A closing spring in a circuit breaker pushes a swinging lever through a flat-headed ram, and this roller lies between the two so that nothing slides under the load of up to 0.96 kN. It turns on a 9.94 mm pin between lever plates 40 mm apart, with a retaining clip of 18.5 mm outside diameter at each end; as the lever swings, the pin's axis crosses the ram's head, a disc of 39 mm with a 0.8 mm chamfer, from 4.5 mm on one side of its centre to 5.4 mm on the other. Links above leave 12.5 mm round the pin's axis, the ram's height is set to suit the roller, and 20,000 rollers a year must each last 8,000 operations without regreasing.

A plain ring does this job; its length and diameter follow from what it must stay on and stay clear of.

It is 30 mm long. Where the axis is 5.4 mm off centre, the flat of the ram's head is still 35.8 mm across, so the whole roller bears on it. A roller filling the 40 mm between the levers would run over the head's edge.

The outside is 20 mm. That lifts the 18.5 mm clips 0.75 mm off the ram's head, and stays well within the 12.5 mm radius below the links. The 10 mm bore leaves 0.06 mm on the pin, and 0.96 kN on 10 x 30 mm presses with only 3.2 MPa, which grease can stand. Both ends have 0.5 mm chamfers.

The roller is formed cold from a slug of annealed 100Cr6 wire and then hardened, because it rolls on the ram under load, on a mere line of contact.

The model, in CadQuery:

```python
"""Spring roller."""

import cadquery as cq

SPRING_PIN_D = 10
SPRING_ROLLER = (20, 30)

d, wide = SPRING_ROLLER
result = (
    cq.Workplane("XY", origin=(0, 0, -wide / 2))
    .circle(d / 2)
    .extrude(wide)
    # The outer edges of the two ends
    .faces("<Z or >Z")
    .edges()
    .chamfer(0.5)
    .faces(">Z")
    .workplane(origin=(0, 0, 0))
    .hole(SPRING_PIN_D)
)
```
